- Joins a robot's wrist to the reducer that bends it, and holds two bearings.
- Datum: joint face toward the wrist housing, on the bend axis; depths toward the reducer, angles counter-clockwise as seen from the housing.
- Reducer output at depth 11 mm: 62 mm across, eight M4 threads on a 46 mm circle, the first at 7.5°.
- Housing: six 5.5 mm holes on an 86 mm circle, every 36° from 0° to −180°; 4 mm dowel holes on the same circle at −90° and 40°.
- On the axis: a 10 mm shaft in a 10 × 19 × 5 bearing, flush with the joint face. It must keep its play.
- At 35 mm radius, 120°: the tail of a gear shaft in a 7 × 19 × 6 bearing with a 0.3 mm shim behind it. Its end and its nut, 11.5 mm over corners, reach depth 9.4 mm.
- A shroud of 106 mm bore surrounds the hub. Behind the hub's rim, the reducer's fixed case and its screw heads reach up to depth 15 mm.
- Peak torque 45 N m. 1,500 a year.

Everything here is round or drilled, and the space is thin. I turn a disc of C45, 104 mm across and 13 mm thick, which runs 1 mm inside the shroud. Steel keeps the short threads and bearing seats sound in so little depth.

A recess, 62 mm across and 2 mm deep, centres it on the reducer. Eight M4 screws with sunk heads carry the torque: 45 / 0.023 = 2.0 kN, against about 8 × 4 kN × 0.15 = 4.8 kN of friction.

Both bearing seats are 19 mm, bored so that the outer rings slide in. The middle bearing then keeps its play, and the tail bearing can follow its shim. Behind the tail seat a 14 mm pocket, down to 10 mm, clears the nut. At 120° it falls midway between two screws.

Six M5 threads and two reamed 4 mm holes face the housing. The dowel holes are reamed in the set-up that bores the tail seat, and held within 0.02 mm, because the gear shaft's other bearing sits in the housing. The hub is blackened.

The model, in build123d:

```python
"""Wrist hub. Its joint face lies on z = 0 and looks along +Z, so depths are negative z."""

import math
from collections import namedtuple
from build123d import *

STOCK = 3  # machining stock on castings
LEAD = 0.5  # lead-in chamfer where no other is given; this hub's are all 0.3
PITCH = {3: 0.5, 4: 0.7, 5: 0.8, 6: 1, 8: 1.25, 10: 1.5, 12: 1.75, 16: 2}
CLEAR = {3: 3.4, 4: 4.5, 5: 5.5, 6: 6.6, 8: 9, 10: 11, 12: 13.5, 16: 18}
HEAD = {3: 5.5, 4: 7, 5: 8.5, 6: 10, 8: 13, 10: 16, 12: 18, 16: 24}  # ISO 4762
WAYS = {"+X": (1, 0, 0), "-X": (-1, 0, 0), "+Y": (0, 1, 0), "-Y": (0, -1, 0), "+Z": (0, 0, 1), "-Z": (0, 0, -1)}


def facing(way, x=0, y=0, z=0):
    """The face at x, y, z that looks along way."""
    return Plane((x, y, z), x_dir=(0, 1, 0) if way[1] == "X" else (1, 0, 0), z_dir=WAYS[way])


def polar(r, angle, centre=(0, 0)):
    return centre[0] + r * math.cos(math.radians(angle)), centre[1] + r * math.sin(math.radians(angle))


def ring(pcd, count, start=0):
    return [polar(pcd / 2, start + 360 * k / count) for k in range(count)]


def outline(corners):
    """A closed wire of lines and arcs through corners (u, v) or (u, v, radius)."""
    turns = []
    for k, (u, v, *radius) in enumerate(corners):
        here = Vector(u, v)
        back, on = [(Vector(*corners[i % len(corners)][:2]) - here).normalized() for i in (k - 1, k + 1)]
        r, half = sum(radius), math.acos(max(-1, back.dot(on))) / 2
        middle = here + (back + on).normalized() * (r / math.sin(half) - r) if r else None
        turns.append((here + back * (r / math.tan(half)), middle, here + on * (r / math.tan(half))))
    edges = []
    for (start, middle, end), following in zip(turns, turns[1:] + turns[:1]):
        if middle is not None:
            edges.append(Edge.make_three_point_arc(start, middle, end))
        if (following[0] - end).length > 1e-6:
            edges.append(Edge.make_line(end, following[0]))
    return Wire(edges)


def pad(plane, corners, height, mode=Mode.ADD):
    """Extrudes an outline from a plane."""
    extrude(plane * Face(outline(corners)), amount=height, dir=plane.z_dir, mode=mode)


def turn(profile, plane=Plane.XY, mode=Mode.ADD):
    """Revolves a profile of (radius, height) or (radius, height, fillet) about a plane's normal."""
    revolve(plane * (Plane.XZ * Face(outline(profile))), Axis(plane.origin, plane.z_dir), mode=mode)


def bevel(profile, size=LEAD):
    """A counter-clockwise turned profile with a lead-in on each square outside corner."""
    out = []
    for k, corner in enumerate(profile):
        here = Vector(corner)
        come, go = here - Vector(profile[k - 1]), Vector(profile[(k + 1) % len(profile)]) - here
        if here.X and come.cross(go).Z > 0 and abs(come.dot(go)) < 1e-6 and min(come.length, go.length) > 2.5 * size:
            out += [tuple(here - come.normalized() * size)[:2], tuple(here + go.normalized() * size)[:2]]
        else:
            out.append(corner)
    return out


def tube(bore, outside, z0, z1):
    return [(bore / 2, z0), (outside / 2, z0), (outside / 2, z1), (bore / 2, z1)]


def shift(plane, u=0, v=0, height=0, angle=0):
    return Plane(plane.location * Pos(u, v, height) * Rot(0, 0, angle))


Flat = namedtuple("Flat", "plane corners over", defaults=(STOCK + 3,))
Seat = namedtuple("Seat", "plane d depth cored lead over points", defaults=(0, 0, 0, STOCK + 3, ((0, 0),)))
Holes = namedtuple("Holes", "plane points d depth kind", defaults=("drill",))
Slot = namedtuple("Slot", "plane points d depth")  # from one point to the other
Teeth = namedtuple("Teeth", "plane corners depth")  # what stands outside the corners is cleared
Bolting = namedtuple("Bolting", "plane points m length")  # the plane lies under the heads


def through(bolts, grip):
    return Holes(bolts.plane, bolts.points, CLEAR[bolts.m], grip)


def sunk(bolts, depth):
    return Seat(bolts.plane, HEAD[bolts.m] + (1 if bolts.m > 3 else 0.5), over=depth, points=bolts.points)


def pilot(holes):
    """Diameter and depth of the drill."""
    if holes.kind == "tap":
        return holes.d - PITCH[holes.d], holes.depth + 2 * PITCH[holes.d]
    return (round(holes.d - 0.2, 1), holes.depth + 0.6) if holes.kind == "ream" else (holes.d, holes.depth)


def machine(cuts):
    for cut in cuts:
        if isinstance(cut, Flat):
            pad(cut.plane, cut.corners, cut.over, Mode.SUBTRACT)
            continue
        if isinstance(cut, Teeth):
            rim = Wire.make_circle(max(math.hypot(u, v) for u, v, _ in cut.corners) + 1)
            extrude(cut.plane * Face(rim, [outline(cut.corners)]), amount=-cut.depth, dir=cut.plane.z_dir, mode=Mode.SUBTRACT)
            continue
        if isinstance(cut, Slot):
            with BuildSketch(cut.plane) as slot:
                SlotCenterPoint((Vector(cut.points[0]) + Vector(cut.points[1])) / 2, cut.points[1], cut.d)
            extrude(slot.sketch, amount=-cut.depth, dir=cut.plane.z_dir, mode=Mode.SUBTRACT)
            continue
        r = cut.d / 2
        if isinstance(cut, Seat):
            mouth = [(r, -cut.lead), (r + cut.lead, 0)] if cut.lead else [(r, cut.over)]
            profile = [(0, -cut.depth), (r, -cut.depth), *mouth, (0, mouth[-1][1])]
        elif cut.kind != "drill":
            core, floor = pilot(cut)[0] / 2, -pilot(cut)[1]
            profile = [(0, floor), (core, floor), (core, -cut.depth), (r, -cut.depth), (r, 1), (0, 1)]
        else:
            profile = tube(0, cut.d, -cut.depth, 1)
        tool = Solid.revolve(Plane.XZ * Face(outline(profile)), 360, Axis.Z)
        add([tool.moved(cut.plane.location * Pos(u, v)) for u, v in cut.points], mode=Mode.SUBTRACT)


WRIST_Y = -59
Reducer = namedtuple("Reducer", "od flange body depth height output bore pcd count m out_pcd out_count out_m ratio grams")
WAVE_5 = Reducer(95, 8, 74, 25.5, 19, 62, 26, 84, 12, 3, 46, 8, 4, 50, 1330)
SHAFT_BEARING = (10, 19, 5)
TRANSFER_MODULE = 1
TRANSFER_TEETH = (46, 24)
PINION_ANGLE = 120
WRIST_FACE = facing("+Y", y=WRIST_Y)  # the joint face's place in the wrist; the hub itself is drawn with that face on z = 0
PINION_AT = polar(TRANSFER_MODULE * sum(TRANSFER_TEETH) / 2, PINION_ANGLE)
HUB_CLOCK = 7.5  # the pinion lies midway between two of the hub's screws
HUB_T = 11
HUB_BOLTS = Bolting(Plane.XY.offset(-5), ring(WAVE_5.out_pcd, WAVE_5.out_count, HUB_CLOCK), 4, 12)
WRIST_BOLTS = Bolting(WRIST_FACE.offset(15), [polar(43, -36 * k) for k in range(6)], 5, 25)
WRIST_DOWELS = [polar(43, -90), polar(43, 40)]
TAIL_BEARING = (7, 19, 6)
SHIM = 0.3
WRIST_HUB = bevel([(WAVE_5.output / 2, -HUB_T - 2), (52, -HUB_T - 2), (52, 0), (SHAFT_BEARING[1] / 2, 0), (SHAFT_BEARING[1] / 2, -SHAFT_BEARING[2]), (8, -SHAFT_BEARING[2]),
                   (8, -HUB_T), (WAVE_5.output / 2, -HUB_T)], 0.3)  # seat for a 6800 bearing
WRIST_HUB_CUTS = [sunk(HUB_BOLTS, 5), through(HUB_BOLTS, 6), Holes(Plane.XY, WRIST_BOLTS.points, 5, 15, "tap"), Holes(Plane.XY, WRIST_DOWELS, 4, 6, "ream"),
                  Seat(shift(Plane.XY, *PINION_AT), TAIL_BEARING[1], TAIL_BEARING[2] + SHIM, 0, 0.3), Seat(shift(Plane.XY, *PINION_AT, -TAIL_BEARING[2] - SHIM), 14, 3.7, over=0)]  # seat for a 707 bearing

with BuildPart() as hub:
    turn(WRIST_HUB)
    machine(WRIST_HUB_CUTS)

result = hub.part
```
